A toy gripper turns on pins that a child snaps together from two flat pieces, crossed at right angles. This is the piece that enters from the front. Datum: the plane where its head bears, depths toward the rear.

- It passes 10 mm holes in layers 4 to 6.15 mm thick in all, must turn in them, and can't fall through.
- The mating piece is 2 to 2.05 mm thick, with a shank 9.55 mm wide. A slot 2.05 mm wide and 1.8 mm deep in its front end straddles this piece.
- The mate's back ends at 18 mm. A central notch there, 3 mm wide, has its floor at 14.5 mm; this piece must catch on it.
- Side load on a pin: about 100 N in a hard bite, at a jaw's pivot. An estimated 25 N prises the two apart.
- Closed by a thumb with at most 50 N, and parted again by hand.
- 120,000 a year.

Slots 2.05 mm wide suit 2 mm plywood, laser-cut with the grain along the legs, because the legs must spring.

The arched head is 14.5 mm long and bridges the 10 mm hole by 2.25 mm at each end. Below it, a 1.5 mm web enters the mate's slot with 0.3 mm to spare, so the catch closes before the slot bottoms.

The shank is 9.55 mm wide. With 2 mm of thickness its corners measure 9.76 mm, which leaves about 0.25 mm of play. It stays full for 6.25 mm, through the thickest stack.

Behind that, each leg narrows to a prong, 2 mm wide at the root and 1.3 mm at the tip. A 0.35 mm barb catches the notch floor at 14.5 mm. Ramps of 11° open to 2.3 mm and lead the mate in. I estimate 22 N to close at a friction of 0.6, and 31 N of hold against the 25 N; both need testing. A fingernail spreads the barbs.

A 0.5 mm barb would hold 44 N, but the prongs are too short to spring that far safely: it would strain their roots by about 0.9%, and wood breaks near 1%. At 0.35 mm they strain by 0.9% × 0.35 / 0.5, about 0.6%. The hold shrinks with the barb's overlap, to 44 × 0.7 = 31 N, which leaves only 6 N over the 25 N.

The part in CadQuery (millimetres):

```python
"""Front pin half. A T with an arched head and two barbed legs. The origin lies under its head."""

import cadquery as cq

SHEET = 2
GRADE = 0.05  # a sheet is at most so much thicker than SHEET
SLIP_SLOT = SHEET + GRADE  # takes any sheet of the grade without force
SHANK_W = 9.55  # its corners run in the hole with 0.25 of play
SHANK_L = 3 * SHEET + 0.25  # of the front half
HEAD_L = 14.5
HEAD_H = 3.5  # of the front half
HEAD_ARCH = 2
HEAD_R = 0.5
PIN_WEB = 1.5  # the front half is slotted from here on
CATCH = 14.5  # the depth at which the barbs catch
PRONG_ROOT = 2  # each leg narrows to a prong behind the layers; it springs aside with about 12 N, at about 0.6% of strain
PRONG_TIP = 1.3
PRONG_SHOULDER = 1.7  # slopes at 45 degrees from prong to shank, and leads the pin into its holes
BARB = 0.35  # the two hold 31 N, against the 25 N that prises the pin's halves apart; 0.5 would strain the prongs by 0.9%
BARB_LAND = 0.5
BARB_L = 3  # with its ramp of 11 degrees, which a thumb pushes home with about 22 N
BARB_MOUTH = SHEET + 0.3  # between the tips


def corners(body, *points):
    """The body's upright edges at these points, on both sides."""
    places = [(side * x, y, 0) for x, y in points for side in (1, -1)]
    return body.newObject([body.edges(cq.selectors.NearestToPointSelector(place)).val() for place in places])


end, shank, slot, barb = HEAD_L / 2, SHANK_W / 2, SLIP_SLOT / 2, SHEET / 2 - BARB
head_end = (end, HEAD_H - HEAD_ARCH)
prong_root = (slot + PRONG_ROOT, -SHANK_L - PRONG_SHOULDER)
prong_end = (slot + PRONG_TIP, -CATCH - BARB_L)
outside = [(end, 0), (shank, 0), (shank, -SHANK_L), prong_root, (slot + PRONG_TIP, -CATCH), prong_end]
inside = [(BARB_MOUTH / 2, -CATCH - BARB_L), (barb, -CATCH - BARB_LAND), (barb, -CATCH), (slot, -CATCH), (slot, -PIN_WEB)]
right = outside + inside
left = [(-x, y) for x, y in reversed(right)]

half = (
    cq.Workplane("XY")
    .moveTo(-head_end[0], head_end[1])
    .threePointArc((0, HEAD_H), head_end)
    .polyline(right + left, includeCurrent=True)
    .close()
    .extrude(SHEET / 2, both=True)
)
half = corners(half, head_end, prong_end).fillet(HEAD_R)
half = corners(half, prong_root).fillet(PRONG_ROOT)

result = half
```
